An RC servo's deck separates motor and gears and fixes their centres. With x from the case's middle toward the output and z from the underside, it lies on a 64 x 30 mm case at z = 35.3 and carries the gear housing at z = 39.5. Both have openings 26.8 mm wide, with corners cut along |x| + |y| = 36 and rounded at 3 mm; the case's runs from x = -26.6, inside its fins, to 30.4, the housing's from x = -30.4 to 30.4. Four 2.5 mm screws pass at x = ±28.4, y = ±11.4. The motor's face is at x = -13.65, z = 33.2, with a 6.3 mm boss, M2.5 threads at y = ±8.5 and a pinion up to z = 38.0. Axle bushes of 12 and 6 mm seat at x = -0.15, z = 35.2 and x = -14.15, z = 43.9. A 23.7 mm gear turns round the first at z = 35.7 to 37.7. From z = 38.1 up turn the output gear and a second gear, whose hollow hub of 11.6 mm bore covers the second bush's seat. A 9 mm bore bearing at x = 17, z = 38.1 to 42.1, brings 440 N; a potentiometer with a 6 mm bush, a 4 mm shaft and 2.2 mm screws at y = ±9.2 mounts below it at z = 29.2. We need 20,000 yearly, sealed against splashes.

Gear centres decide this part, so one moulding in PA6-GF30 holds the motor pilot and both bush seats, each in a 0.11 mm position zone. The floor is 2 mm thick and hangs 2.1 mm into the case below. The floor's edge locates the case and an upper lip locates the housing. Each joint has a seal groove, and eight pads take the play out of the lip.

The second axle stands only 0.5 mm off the motor's axis, so its seat cannot reach the floor. It sits on a raised boss with a niche beneath for the pinion, open on the side where the gear reaches in.

The bearing stands on a hollow spigot of 8.98 mm, through which the potentiometer's shaft passes. At its 10.4 mm foot, 440 N on a 4.9 mm lever gives about 22 MPa before the ribs help. Six ribs of 1.8 mm tie it to the rim. The foot is relieved to clear the gear by 0.4 mm.

CAD program (CadQuery, mm):

```python
"""Deck."""

import math
import cadquery as cq

LENGTH, WIDTH = 64, 30
COVER_H = 5.8
CASE_H = 29.5
DECK_H = 4.2
CASE_Z = COVER_H
DECK_Z = CASE_Z + CASE_H
HOUSING_Z = DECK_Z + DECK_H
CORNER_R = 0.5
SEAM = 0.2  # broken edges at the joint of deck and housing
DRAFT = 0.6
WALL, INNER_R = 1.6, 0.6
SCREW_X, SCREW_Y = 28.4, 11.4
SCREW_PLACES = [(sx * SCREW_X, sy * SCREW_Y) for sx in (-1, 1) for sy in (-1, 1)]
SCREW_HOLE = 2.8
ROOM_X, ROOM_Y = LENGTH / 2 - WALL, WIDTH / 2 - WALL
ROOM_FIN_X = -26.6
ROOM_CUT, ROOM_R = 36, 3  # the corner flats lie on x + y = ROOM_CUT
LIP_W, LIP_H, LIP_PLAY, LEAD_IN = 1, 1.2, 0.1, 0.3
SEAL_W = 1.05
SEAL_DEPTH = 0.58
SEAL_R = 0.25
PAD_W, PAD_PRESS = 3, 0.02  # pads on the deck's upper lip, which seat the housing without play
PAD_XS = (-17, 0, 17)
OUTPUT_X = 17
LUG_GAP = 0.4
SHIFT = 0.4
MODULE = {1: 0.3, 2: 0.4, 3: 0.5, 4: 0.7}  # by stage, from the motor on
WHEEL_SHIFT = {1: -0.5, 2: -0.5, 3: -SHIFT, 4: -SHIFT}  # the two fast wheels are cut deeper, to run free on the deck's moulded centres
PINION_TEETH = {1: 12, 2: 16, 3: 12, 4: 13}
WHEEL_TEETH = {1: 78, 2: 54, 3: 44, 4: 36}
WHEEL_W = {1: 2, 2: 3.4, 3: 4, 4: 6}
PINION_W = {1: 2.6, 2: 3.9, 3: 4.4, 4: 6.4}
CENTRES = {stage: MODULE[stage] * (PINION_TEETH[stage] + WHEEL_TEETH[stage]) / 2 for stage in MODULE}
CENTRE_X = OUTPUT_X - CENTRES[4]
END_X = CENTRE_X - CENTRES[3]
MOTOR_X = CENTRE_X - CENTRES[1]
CENTRE_AXLE_D = 4
END_AXLE_D = 3
COLLAR_PROUD = 0.2  # gear 1 runs on its steel collar, with the wheel clear of the bush
COLLAR_L = {1: WHEEL_W[1] + COLLAR_PROUD, 2: 3.4, 3: WHEEL_W[3]}
EDGE = 0.15  # how deep the pads are sunk into the lip
DECK_BUSH = CENTRE_AXLE_D - 0.02, 12, 2, 0.08
END_BUSH = END_AXLE_D + 0.02, 6, 2.5, 0.05
FLANGE_T = 0.3
SEAT_LEAD_IN = 0.2
END_SEAT_L = 2.6
END_BOSS_D = 9.2
WASHER_T = 0.3
DECK_T = 2
MOTOR_Z = 33.2  # underside of the deck's floor, which hangs down into the middle case
FLOOR_Z = MOTOR_Z + DECK_T
GEAR_1_Z = FLOOR_Z + FLANGE_T + COLLAR_PROUD
CENTRE_WASHER_Z = GEAR_1_Z + WHEEL_W[1] + PINION_W[2]
GEAR_3_Z = CENTRE_WASHER_Z + WASHER_T
GEAR_TOP_Z = GEAR_3_Z + PINION_W[4] + WHEEL_W[3]
PINION_2_Z = GEAR_TOP_Z - PINION_W[3] - COLLAR_L[2]
END_BOSS_Z = PINION_2_Z - WASHER_T - FLANGE_T
NICHE_Z, WINDOW_X = 39.5, -12.6  # the end axle's boss bridges the motor pinion, and is open toward gear 1
GEAR_1_ROOM = 0.4
SPIGOT_RIBS, SPIGOT_RIB_STEP, SPIGOT_RIB_T = 6, 45, 1.8
BEARING_BORE = 9
BEARING_W = 4
SPIGOT_D = BEARING_BORE - 0.02
LOWER_Z = 38.1
SPIGOT_FOOT_D = 10.4
MOTOR_BOSS_D = 6.3
MOTOR_SCREW_Y = 8.5
MOTOR_SCREW_D = 2.5
MOTOR_PILOT = MOTOR_BOSS_D + 0.02
POT_BUSH_D = 6
POT_BUSH_H = 3
POT_Z = MOTOR_Z - 4  # the face that the flange is screwed to
POT_SHAFT_D = 4
POT_SCREW_Y = 9.2
POT_SCREW_D = 2.2


def level(z, x=0):
    return cq.Workplane("XY", origin=(x, 0, z))


def room_corners(start, inset=0):
    """Corners of an eight-sided room that runs from x = start to the output end, anticlockwise."""
    x0, x1, y, cut = start + inset, ROOM_X - inset, ROOM_Y - inset, ROOM_CUT - inset * math.sqrt(2)
    front = [(x0, -cut - x0), (y - cut, -y), (cut - y, -y), (x1, x1 - cut)]
    return front + [(px, -py) for px, py in reversed(front)]


def room(start, z, inset=0):
    """The room's outline with rounded corners, ready to extrude."""
    corners = room_corners(start, inset)
    outline = cq.Sketch().polygon(corners + corners[:1]).vertices().fillet(ROOM_R - inset)
    return level(z).placeSketch(outline)


def lip(start, z, height):
    """A locating lip with its lead-in."""
    ring = room(start, z, LIP_PLAY).extrude(height).faces(">Z").edges().chamfer(LEAD_IN)
    return ring.cut(room(start, z, LIP_PLAY + LIP_W).extrude(height))


def seal_groove(start, z, depth):
    groove = room(start, z, LIP_PLAY - SEAL_W).extrude(depth).cut(room(start, z, LIP_PLAY).extrude(depth))
    return groove.faces(">Z" if depth > 0 else "<Z").edges().fillet(SEAL_R)


def turned(profile, x=0, z=0):
    """A round piece from the (radius, z) points of its half section."""
    return cq.Workplane("XZ", origin=(x, 0, z)).polyline(profile).close().revolve(360, (0, 0, 0), (0, 1, 0))


def tip_diameter(module, teeth, shift):
    return module * (teeth + 2 + 2 * shift)


def wheel_diameter(stage):
    return tip_diameter(MODULE[stage], WHEEL_TEETH[stage], WHEEL_SHIFT[stage])


def pinion_niche():
    """The motor's pilot hole, which runs on under the end axle's boss, and the window where gear 1 reaches in."""
    r = MOTOR_PILOT / 2
    pilot = turned([(0, MOTOR_Z), (r + LEAD_IN, MOTOR_Z), (r, MOTOR_Z + LEAD_IN), (r, FLOOR_Z), (r - 0.1, NICHE_Z), (0, NICHE_Z)], MOTOR_X)
    height = NICHE_Z - MOTOR_Z
    spread = height * math.tan(math.radians(DRAFT))
    far_x = END_X + END_BOSS_D
    side = (
        cq.Workplane("XZ")
        .polyline([(WINDOW_X - spread, MOTOR_Z), (far_x, MOTOR_Z), (far_x, NICHE_Z), (WINDOW_X, NICHE_Z)])
        .close()
        .extrude(END_BOSS_D, both=True)
    )
    window = level(MOTOR_Z, END_X).circle(END_BOSS_D / 2 + spread).extrude(height, taper=DRAFT).intersect(side)
    return pilot.union(window)


def bush_seat(size, depth, x, z):
    """z is the face under the bush's flange, and the seat runs down from it."""
    r = size[1] / 2
    return turned([(0, 0), (r + SEAT_LEAD_IN, 0), (r, -SEAT_LEAD_IN), (r, -depth), (0, -depth)], x, z)


def lip_pad():
    """Stands on the lip's outer face, which is x = 0, from the floor of the seal's groove up to the lead-in."""
    proud, top = LIP_PLAY + PAD_PRESS, HOUSING_Z + LIP_H - LEAD_IN
    return (
        cq.Workplane("XZ")
        .polyline([(-EDGE, HOUSING_Z - SEAL_DEPTH), (proud, HOUSING_Z - SEAL_DEPTH), (proud, top - proud), (0, top), (-EDGE, top)])
        .close()
        .extrude(PAD_W / 2, both=True)
    )


inside = LIP_PLAY + LIP_W
deck = (
    level(DECK_Z)
    .placeSketch(cq.Sketch().rect(LENGTH, WIDTH).vertices().fillet(CORNER_R))
    .extrude(DECK_H, taper=DRAFT)
    .faces(">Z").edges().chamfer(SEAM)
)

# The floor hangs down into the middle case's register, and steps up over the fins
deck = deck.union(room(ROOM_FIN_X, DECK_Z, LIP_PLAY).extrude(MOTOR_Z - DECK_Z).faces("<Z").edges().chamfer(LEAD_IN))
deck = deck.cut(room(-ROOM_X, HOUSING_Z, inside).extrude(DECK_Z + DECK_T - HOUSING_Z))
deck = deck.cut(
    room(ROOM_FIN_X, DECK_Z + DECK_T, inside)
    .extrude(FLOOR_Z - DECK_Z - DECK_T)
    .faces("<Z").edges().fillet(INNER_R)
)

# Lip with its fitting pads, and seal grooves
deck = deck.union(lip(-ROOM_X, HOUSING_Z, LIP_H))
deck = deck.cut(seal_groove(-ROOM_X, HOUSING_Z, -SEAL_DEPTH))
deck = deck.cut(seal_groove(ROOM_FIN_X, DECK_Z, SEAL_DEPTH))
pad_places = [(x, side * (ROOM_Y - LIP_PLAY), side * 90) for x in PAD_XS for side in (-1, 1)]
pad_places += [(ROOM_X - LIP_PLAY, 0, 0), (LIP_PLAY - ROOM_X, 0, 180)]
for x, y, turn in pad_places:
    deck = deck.union(lip_pad().rotate((0, 0, 0), (0, 0, 1), turn).translate((x, y, 0)))

# Raised boss of the end axle, bridging the motor pinion
deck = deck.union(level(FLOOR_Z, END_X).circle(END_BOSS_D / 2).extrude(END_BOSS_Z - FLOOR_Z, taper=DRAFT))
deck = deck.cut(pinion_niche())

# Seats of the axle bushes; the end axle stops on its seat's floor
deck = deck.cut(bush_seat(DECK_BUSH, DECK_T, CENTRE_X, FLOOR_Z))
deck = deck.cut(bush_seat(END_BUSH, END_SEAT_L, END_X, END_BOSS_Z))

# Hollow spigot for the lower bearing, its foot relieved for gear 1; the ribs that tie it to the rim; the potentiometer's seat under it
top, r, foot = LOWER_Z + BEARING_W - 0.2, SPIGOT_D / 2, SPIGOT_FOOT_D / 2
deck = deck.union(
    turned([(0, POT_Z), (r, POT_Z), (r + 0.1, MOTOR_Z), (r + 0.1, FLOOR_Z), (foot + 0.05, FLOOR_Z), (foot, LOWER_Z),
            (r, LOWER_Z), (r, top - LEAD_IN), (r - LEAD_IN, top), (0, top)], OUTPUT_X)
)
deck = deck.cut(
    level(FLOOR_Z, CENTRE_X)
    .circle(wheel_diameter(1) / 2 + GEAR_1_ROOM)
    .extrude(LOWER_Z - FLOOR_Z)
    .intersect(level(FLOOR_Z).box(WIDTH, SPIGOT_FOOT_D, LOWER_Z - FLOOR_Z, centered=(False, True, False)))
)
rib_h = LOWER_Z - LUG_GAP - FLOOR_Z
ribs = (
    level(FLOOR_Z, OUTPUT_X)
    .polarArray(0, (1 - SPIGOT_RIBS) * SPIGOT_RIB_STEP / 2, SPIGOT_RIB_STEP, SPIGOT_RIBS, fill=False)
    .box(WIDTH, SPIGOT_RIB_T, rib_h, centered=(False, True, False))
    .intersect(room(-ROOM_X, FLOOR_Z, LIP_PLAY + LIP_W / 2).extrude(rib_h))
)
deck = deck.union(ribs)
deck = deck.union(level(MOTOR_Z, OUTPUT_X).rect(SPIGOT_RIB_T, 2 * POT_SCREW_Y).extrude(POT_Z - MOTOR_Z, taper=DRAFT))
deck = deck.union(
    level(MOTOR_Z, OUTPUT_X)
    .pushPoints([(0, -POT_SCREW_Y), (0, POT_SCREW_Y)])
    .circle(POT_SCREW_D + 0.2)
    .extrude(POT_Z - MOTOR_Z, taper=DRAFT)
)
seat, pass_r = POT_BUSH_D / 2 + 0.1, POT_SHAFT_D / 2 + 0.25
deck = deck.cut(
    turned([(0, POT_Z), (seat + LEAD_IN, POT_Z), (seat, POT_Z + LEAD_IN), (seat, POT_Z + POT_BUSH_H), (seat - 0.1, FLOOR_Z), (pass_r + 0.1, FLOOR_Z + 1),
            (pass_r, top), (0, top)], OUTPUT_X)
)

# Holes for the screws of potentiometer, motor and case
deck = deck.cut(
    level(POT_Z, OUTPUT_X)
    .pushPoints([(0, -POT_SCREW_Y), (0, POT_SCREW_Y)])
    .circle(0.8 * POT_SCREW_D / 2)
    .extrude(FLOOR_Z - POT_Z)
)
deck = deck.cut(
    level(MOTOR_Z, MOTOR_X)
    .pushPoints([(0, -MOTOR_SCREW_Y), (0, MOTOR_SCREW_Y)])
    .circle(MOTOR_SCREW_D / 2 + 0.1)
    .extrude(DECK_T)
)
deck = deck.cut(level(DECK_Z).pushPoints(SCREW_PLACES).circle(SCREW_HOLE / 2).extrude(DECK_H))

result = deck
```
